The front of a blank-collecting station has an opening, below its hinged hood, that must be closed so nobody reaches the chains and the moving table behind. The opening is 1,560 mm wide between two upright box tubes, 50 mm deep with 4 mm walls, and 236 high, from the top of a cross beam to the underside of the hood, which meets the panel edge to edge; the panel should sit flush with the tubes' front faces. Operators lean and knock against it, no screws should show from the front, and it has to come off for service. We need 30 a year.

A flat sheet 1.5 m long would drum and bow when someone leans on it, so the panel is a tray: 1.5 mm DC01 with a 38 mm flange folded back on all four sides. The long flanges stiffen it, and the end ones carry the screws.

It is 1,560 x 234 mm. The width leaves no play between the tubes, so it has to be folded to the minus side; the height leaves 2 mm over the beam, so paint doesn't rub there. Its folded top edge gives the hood a smooth line to meet.

At each end two M6 screws, 120 apart, go sideways through the flange into the tubes. They lie at the middle of the tube's 50 mm depth and are out of sight from the front. The tubes' walls are too thin to tap, so they get rivet nuts. With blank end flanges the panel couldn't be fastened, so each has two 6.6 mm holes, 25 mm behind the front face and 60 mm above and below the panel's middle. The corners are relieved for folding, and no welding is needed before painting.

CAD program (build123d, mm):

```python
"""Front panel."""

from collections import defaultdict
from functools import cache
from build123d import *

SHEET = 1.5
LEG_D = 780
TUBE_H = 100
BEAM_Z = 385
SEAM_Z = 671
SCREW_HOLE = 6.6  # for M6
SCREW_PITCH = 120
SCREW_DEPTH = 25  # from the front face to the middle of the tubes' depth
X, Y, Z = Vector(1, 0, 0), Vector(0, 1, 0), Vector(0, 0, 1)
CUT = Mode.SUBTRACT


def at(x, y, z, up=Z, along=None):
    """A place whose z axis points along up, and whose x axis along along."""
    return Location(Plane(origin=(x, y, z), x_dir=along or (Y if abs(up.X) > 0.9 else X), z_dir=up))


def about(size, middle=0):
    return (middle - size / 2, middle + size / 2)


def size_of(span):
    return span[1] - span[0]


def pull(sketch, plane, span, mode=Mode.ADD):
    """Extrudes a flat sketch, laid on plane, over a span of the axis that is square to it."""
    axis = Vector(*(abs(v) for v in plane.z_dir))
    extrude(Pos(axis * span[0]) * plane.location * sketch, amount=size_of(span), dir=axis, mode=mode)


def turned(corners, mode=Mode.ADD):
    """Revolves (radius, z) corners about z."""
    with BuildSketch(Plane.XZ) as half:
        with BuildLine():
            Polyline(*corners, close=True)
        make_face()
    revolve(half.sketch, Axis.Z, mode=mode)


def bend_radius(t):
    return t if t <= 2 else 1.5 * t


def folded(plane, corners, t, span, r=0):
    """Bent sheet: one face follows the corners, the metal lies to their left."""
    line, r = [Vector(*c) for c in corners], r or bend_radius(t)
    ways = [(b - a).normalized() for a, b in zip(line, line[1:])]
    lefts = [Z.cross(w) for w in ways]
    other = [p + (a + b) * (t / (1 + a.dot(b))) for p, a, b in zip(line, lefts[:1] + lefts, lefts + lefts[-1:])]
    with BuildSketch() as section:
        with BuildLine():
            Polyline(*line, *other[::-1], close=True)
        make_face()
        for p, q, a, b in zip(line[1:], other[1:], ways, ways[1:]):
            outer, inner = (p, q) if a.cross(b).Z > 0 else (q, p)
            fillet(section.vertices().sort_by_distance(inner)[0], r)
            fillet(section.vertices().sort_by_distance(outer)[0], r + t)
    pull(section.sketch, plane, span)


def tray(length, width, depth, t=SHEET):
    """A sheet with its outer face on z = 0 and four flanges folded up."""
    relief = 2 * (bend_radius(t) + t) + 1
    for plane, a, b in ((Plane.XZ, length, width), (Plane.YZ, width, length)):
        folded(plane, [(-a / 2, depth), (-a / 2, 0), (a / 2, 0), (a / 2, depth)], t, about(b - relief))


HOLES = defaultdict(list)


def pilot_depth(hole):
    return hole.depth + (0 if hole.through else 2.5 * hole.pitch)


@cache
def cutter(hole):
    """The room that a hole takes, along z from its mouth."""
    r, mouth = hole.d / 2, [(hole.d / 2, 0)]
    if hole.head:
        mouth = [(hole.head / 2, 0)] + ([(hole.head / 2, hole.sunk), (r, hole.sunk)] if hole.sunk else [(r, hole.head / 2 - r)])
    floor = [(r, hole.depth), (0, hole.depth)]
    if hole.kind == "tap" and not hole.through:
        mouth = [(r, -0.01)]
        floor[1:] = [(r - hole.pitch / 2, hole.depth), (r - hole.pitch / 2, pilot_depth(hole)), (0, pilot_depth(hole))]
    with BuildPart() as room:
        turned([(0, mouth[0][1])] + mouth + floor)
    return room.solid()


def drill(piece):
    """Cuts the piece's listed holes: plain, counterbored, countersunk, reamed and tapped."""
    if HOLES[piece]:
        add([at(*hole.at, up=Vector(hole.along)) * cutter(hole._replace(at=None, along=None)) for hole in HOLES[piece]], mode=CUT)


with BuildPart() as part:
    tray(2 * LEG_D, SEAM_Z - BEAM_Z - TUBE_H / 2 - 2, 38)
    with Locations(*[at(0, y, SCREW_DEPTH, up=X) for y in about(SCREW_PITCH)]):  # through both end flanges
        Cylinder(SCREW_HOLE / 2, 2 * LEG_D, mode=CUT)

result = part.part
```
